This end wall of a hand-cranked pasta cutter (40,000 a year) carries two greased 9.88 mm journals at (±8.5, 21), in mm rearward from the nip and up from the underside, each under 260 N at 80 rpm, plus M4 rod ends with 6 mm shoulders at (−18, 10.5) and (22.5, 26.5) and a 4.2 mm clinch standoff at (0, 12). Cover tabs 1.54 mm thick press in, centred at (−6.6, 30.8), 4 mm long, rising forward 20°; (−16.7, 4.9), 2.5 mm, falling rearward 13°; (17.1, 31.1), 6 mm, rising rearward 10°; and (28.5, 28), 4.5 mm, upright; 6.5 × 2 mm tenons enter at (±10.75, 8.15), rising outward 15°. The rear edge leans back 40° from (15, 0) and needs a guide tongue 26 mm long and 1.5 mm thick, centred 16 mm up it, 4.5 mm beyond it and reaching 4 mm outboard of the inner face, while a thin cap must nest outboard.

The tongue has to be 1.5 mm thick, so I draw the whole plate from 1.5 mm DC01 and chrome it. The journals run directly in it: 260 / (9.88 × 1.5) = 17.5 MPa, slow and greased, with wear to be tested. Their holes are 10 mm, reamed in one jig so that the centres hold.

A drawn rim, 4 mm wide with a 3 mm outer radius, stiffens the plate and gives the cap a nest. At the rear the rim steps out 4.5 mm and becomes the tongue. Reliefs 7 mm wide below it and 4.5 mm above cut it free of the rim. Its lip tapers at both ends and thins from 1.5 to 0.5 mm at the lower one, to find the guide.

The tab slots are 1.5 mm wide, so the 1.54 mm tabs grip, and a punch that wide is no thinner than the sheet. The tenon slots have 0.05 mm of play on each side. All holes are pierced after the draw, which would distort them.

CAD program (FreeCAD, mm):

```python
"""Gear plate."""

from math import radians, tan
import FreeCAD as App
import Part
from FreeCAD import Vector


def at(x, y, angle=0):
    """A place in a plane, turned about its normal."""
    return App.Placement(Vector(x, y, 0), App.Rotation(Vector(0, 0, 1), angle))


ROOT_D = 13
AXIS_Y, AXIS_Z = 8.5, 21  # the two rollers' 18 mm cutting lands overlap by 1
BEARING_D = 10
HEIGHT, FOOT_FRONT, FOOT_REAR = 37, -31, 15
FRONT_SLOPE = 13
MOUNT_SLOPE = 40  # the rear edge follows the pasta machine's sloping face
CORNERS = [(FOOT_FRONT, 0), (FOOT_REAR, 0), (FOOT_REAR + HEIGHT * tan(radians(MOUNT_SLOPE)), HEIGHT),
           (FOOT_FRONT + HEIGHT * tan(radians(FRONT_SLOPE)), HEIGHT)]
CORNER_R = [8, 7, 7, 14]
PLATE_T, RIM_W, RIM_R = 1.5, 4, 3
TONGUE_AT, TONGUE_L, TONGUE_OUT = 16, 26, 4.5  # slides into a guide of the pasta machine
TONGUE_R, TONGUE_ROOT_R, RELIEF_IN = 3.5, 0.6, 3.2
RELIEFS = [(-1, 7), (1, 4.5)]  # below and above the tongue, and their widths
LEAD_L, LEAD_H, LEAD_T = 4, 1.3, 1  # its lip tapers at both ends, and thins at the lower one, to find the guide
ALONG_X = App.Placement(Vector(), App.Rotation(Vector(1, 1, 1), 120))  # x, y and z become Y, Z and X
MOUNT = ALONG_X * at(FOOT_REAR, 0, 90 - MOUNT_SLOPE) * at(TONGUE_AT, 0)
SCREW_AT = (0, 12)
STANDOFF_D = 4.2
RODS = [(-18, 10.5), (22.5, 26.5)]
ROD_HOLE = 4.2
COVER_T = 0.5
FRONT = dict(t=COVER_T, flats=[6, 17.5, 3.5], bends=[(97, 6.5), (90, 4.5)], tabs=[(0, 1, 4), (2, 0.5, 2.5)])
REAR = dict(t=COVER_T, flats=[13.5, 6, 14], bends=[(100, 2), (MOUNT_SLOPE, 2)], tabs=[(0, 1, 6), (1, 0.8, 4.5)])
SLOT_W, SLOT_PLAY, HEM_TIGHT = PLATE_T, 0.05, 0.04  # each tab is folded double, so that it shuts its slot and grips both flanks
LIP_Y, LIP_Z, LIP_SLOPE = -3.5, 30.5, 20  # the front cover's edge of the feed slot
EDGE_Y, EDGE_Z, EDGE_SLOPE = 13, 31.2, 10  # the rear cover's
COMB_R, COMB_WEB, BAR_W, BAR_T = 1.6, 12.4, 7.5, 2
COMB = dict(t=0.4, flats=[COMB_WEB, BAR_W], bends=[(90, COMB_R)])
COMB_ANGLE = 15
TENON_W = 6.5
TENON_PLAY = 0.05
TURNED = at(0, 0, 180)
FRONT_PLACE = ALONG_X * at(LIP_Y, LIP_Z, 180 - LIP_SLOPE)
REAR_PLACE = TURNED * ALONG_X * at(-EDGE_Y, EDGE_Z, 180 - EDGE_SLOPE)
COMB_PLACE = ALONG_X * at(AXIS_Y, AXIS_Z, COMB_ANGLE - 90) * at(0, -ROOT_D / 2 - COMB["t"])
COMB_PLACES = [COMB_PLACE, TURNED * COMB_PLACE]


def flat_places(strip):
    """Where each flat of a bent strip starts, on its outer face: x along the flat, y into the bends."""
    places = [App.Placement()]
    for length, (angle, radius) in zip(strip["flats"], strip["bends"]):
        outer = radius + strip["t"]
        places.append(places[-1] * at(length, outer, angle) * at(0, -outer))
    return places


def prism(place, corners, height):
    """A block that stands on a polygon in the plane of a place."""
    points = [Vector(x, y, 0) for x, y in corners]
    block = Part.Face(Part.makePolygon(points + points[:1])).extrude(Vector(0, 0, height))
    block.Placement = place
    return block


def rounded_block(x, y, length, width, radius):
    """A block as thick as the rim, centred on x, y of the mount, with rounded corners."""
    block = Part.makeBox(length, width, RIM_W, Vector(x - length / 2, y - width / 2, 0))
    upright = [edge for edge in block.Edges if edge.BoundBox.ZLength > RIM_W / 2]
    block = block.makeFillet(radius, upright)
    block.Placement = MOUNT
    return block


def fillet_near(shape, point, radius):
    """Rounds the edge whose middle is nearest to a point."""
    edge = min(shape.Edges, key=lambda e: e.CenterOfMass.distanceToPoint(point))
    return shape.makeFillet(radius, [edge])


def outer_face(shape):
    """The face at the lowest x."""
    return min(shape.Faces, key=lambda face: face.CenterOfMass.x)


def outline():
    """The side plate's shape over its rim, with the tongue, as a block."""
    block = prism(ALONG_X, CORNERS, RIM_W)
    for corner, radius in zip(CORNERS, CORNER_R):
        block = fillet_near(block, Vector(RIM_W / 2, *corner), radius)
    tongue = rounded_block(0, TONGUE_OUT / 2, TONGUE_L + 2 * TONGUE_R, 3 * TONGUE_OUT, TONGUE_R)
    block = block.fuse(tongue).removeSplitter()
    for side in (1, -1):
        root = MOUNT.multVec(Vector(side * (TONGUE_L / 2 + TONGUE_R), TONGUE_ROOT_R, RIM_W / 2))
        block = fillet_near(block, root, TONGUE_ROOT_R)
    return block


def plate_slots():
    """Corner, length and width of the slots for the covers' tabs and the comb bars' tenons."""
    tabs = [(place * flat_places(strip)[flat] * at(start - SLOT_PLAY, HEM_TIGHT / 2), width + 2 * SLOT_PLAY, SLOT_W)
            for strip, place in ((FRONT, FRONT_PLACE), (REAR, REAR_PLACE)) for flat, start, width in strip["tabs"]]
    corner = flat_places(COMB)[1] * at((BAR_W - TENON_W) / 2 - TENON_PLAY, COMB["t"] - TENON_PLAY)
    return tabs + [(place * corner, TENON_W + 2 * TENON_PLAY, BAR_T + 2 * TENON_PLAY) for place in COMB_PLACES]


# a tray with a rounded rim
block = outline()
inside = outer_face(block).makeOffset2D(-PLATE_T).extrude(Vector(RIM_W - PLATE_T, 0, 0))
inside = inside.translated(Vector(PLATE_T, 0, 0))
inside = inside.makeFillet(RIM_R - PLATE_T, outer_face(inside).Edges)
plate = block.makeFillet(RIM_R, outer_face(block).Edges).cut(inside)

for side, width in RELIEFS:
    relief = rounded_block(side * (TONGUE_L + width) / 2, RELIEF_IN - TONGUE_OUT, width, 2 * TONGUE_OUT, PLATE_T / 2)
    plate = plate.cut(relief)

lead = prism(MOUNT * at(-TONGUE_L / 2, -TONGUE_OUT), [(0, 0), (LEAD_L, 0), (0, LEAD_T)], RIM_W)
plate = plate.cut(lead)

bearings = [((AXIS_Y, AXIS_Z), BEARING_D), ((-AXIS_Y, AXIS_Z), BEARING_D)]
others = [(SCREW_AT, STANDOFF_D), *[(rod, ROD_HOLE) for rod in RODS]]
for centre, d in bearings + others:
    plate = plate.cut(Part.makeCylinder(d / 2, RIM_W, Vector(0, *centre), Vector(1, 0, 0)))

# the corners of the tongue's lip
lip_place = MOUNT * App.Placement(Vector(0, 0, RIM_W), App.Rotation(Vector(1, 0, 0), 90))
for side in (-1, 1):
    end = side * TONGUE_L / 2
    corner = prism(lip_place, [(end, 0), (end, -LEAD_H), (end - side * LEAD_L, 0)], TONGUE_OUT)
    plate = plate.cut(corner)

for corner, length, width in plate_slots():
    slot = Part.makeBox(length, width, 2 * PLATE_T, Vector(0, 0, -PLATE_T))
    slot.Placement = corner
    plate = plate.cut(slot)

result = plate.removeSplitter()
Part.show(result)
```
